We need a post that holds a drone's two body plates 30 mm apart, face to face. Each aircraft has twelve, so 36,000 a year. An M3 screw comes in along the axis from either end, through the plate, and reaches up to 7 mm into the post. Four of the posts also carry the payload: 3 kg hangs on their lower screws, and a hard landing makes that about 140 N a post. The closest neighbouring part stands 3.2 mm from the post's axis. The posts sit in open air from −20 to 40 °C, and weight counts.

A round post turned from bar is the quickest shape at 36,000 a year, and 6061-T6 is light and cuts well.

The neighbour at 3.2 mm allows 6.4 mm across. I take 6 mm, which clears it by 0.2 mm and leaves 1.5 mm of wall round an M3 thread. The threaded section has 21 mm², so 140 N is about 7 MPa.

Each end is threaded 8 mm deep for screws that reach 7 mm, and drilled to 10.5 mm for the tap's lead. That keeps 9 mm solid in the middle. Both ends are alike, so the post can't go in upside down. The rims have a 0.3 mm chamfer, and the length is 30 mm.

The model, in CadQuery:

```python
"""Standoff."""

import cadquery as cq

M3_CORE = 2.5
CLAMP_H = 15
POST_D = 6
POST_EDGE = 0.3
POST_THREAD = 8
POST_DRILL = 10.5

length = 2 * CLAMP_H
post = cq.Workplane("XY").circle(POST_D / 2).extrude(length).edges("%CIRCLE").chamfer(POST_EDGE)
for end in (">Z", "<Z"):
    post = post.faces(end).workplane(origin=(0, 0, 0)).cboreHole(M3_CORE, 3, POST_THREAD, POST_DRILL)

result = post
```
